- Carries a drone's two flight packs on top of its plastic spray tank, and anchors their straps.
- Datum: tank centre; x across, y forward.
- Packs: 90 x 228 x 76 mm and 2.6 kg each, side by side, centred at (±46, 4).
- Two hook-and-loop straps, 28 x 2 mm, go round both packs at y = -66 and y = 70. They must stay on the drone when the packs are out.
- Fixings: M4 threads at (±30, -122) and (±30, 128), on bosses that hold the part 4.5 mm above the tank's flat floor. The tank's length strays by 1 % and grows in the heat.
- The trough in the tank is 192 mm wide.
- Landings of 3 g.
- Rain and spray. 1,000 a year.

Packs are changed every flight, so the straps have to belong to the tray. Each goes down one slot and up the next, at 67 and 81 mm from the middle, round a bridge of metal. The 4.5 mm under the tray leaves room for the 2 mm strap.

It is flat 5052-H32 sheet, 1.5 mm thick and laser cut, 176 mm wide and 268 mm long. The ends narrow to the fixings, which lie beyond the packs, so the screws can be reached with the packs strapped in.

The fixings are 250 mm apart, and 1 % of that is 2.5 mm. Their slots are therefore 10 mm long fore and aft, and 5 mm wide.

Sheet this thin is no beam over 250 mm. In a hard landing it sags on to the tank's floor, which then carries the packs. I accept that to save mass. Rows of slanted slots lighten it and let water through.

CAD program (CadQuery, mm):

```python
"""Battery tray."""

import cadquery as cq

FLOAT_W = 5
TRAY_FLOAT_L = 10
TRAY, TRAY_HOLES = 1.5, [(x, y) for x in (-30, 30) for y in (-122, 128)]
STRAP_YS = (-66, 70)
STRAP_W = 28
STRAP_SLOTS = (67, 81)
STRAP_SLOT_W = 4


def both_sides(half):
    """An outline from its right half, anticlockwise."""
    return [*half, *((-x, y) for x, y in reversed(half) if x)]


tray = (
    cq.Workplane("XY")
    .polyline(both_sides([(38, -132), (60, -112), (88, -112), (88, 118), (60, 118), (38, 136)]))
    .close()
    .extrude(TRAY)
    .edges("|Z")
    .fillet(5)
    .faces(">Z")
    .workplane(origin=(0, 0, 0))
    .pushPoints(TRAY_HOLES)
    .slot2D(TRAY_FLOAT_L, FLOAT_W, 90)
    .cutThruAll()
)
for side in (1, -1):
    tray = (
        tray.pushPoints([(side * 36, y) for y in range(-80, 91, 17)])
        .slot2D(52, 7, side * 25)
        .cutThruAll()
        .pushPoints([(side * x, y) for x in STRAP_SLOTS for y in STRAP_YS])  # a strap goes down one slot and up the next
        .slot2D(STRAP_W + STRAP_SLOT_W, STRAP_SLOT_W, 90)
        .cutThruAll()
    )

result = tray
```
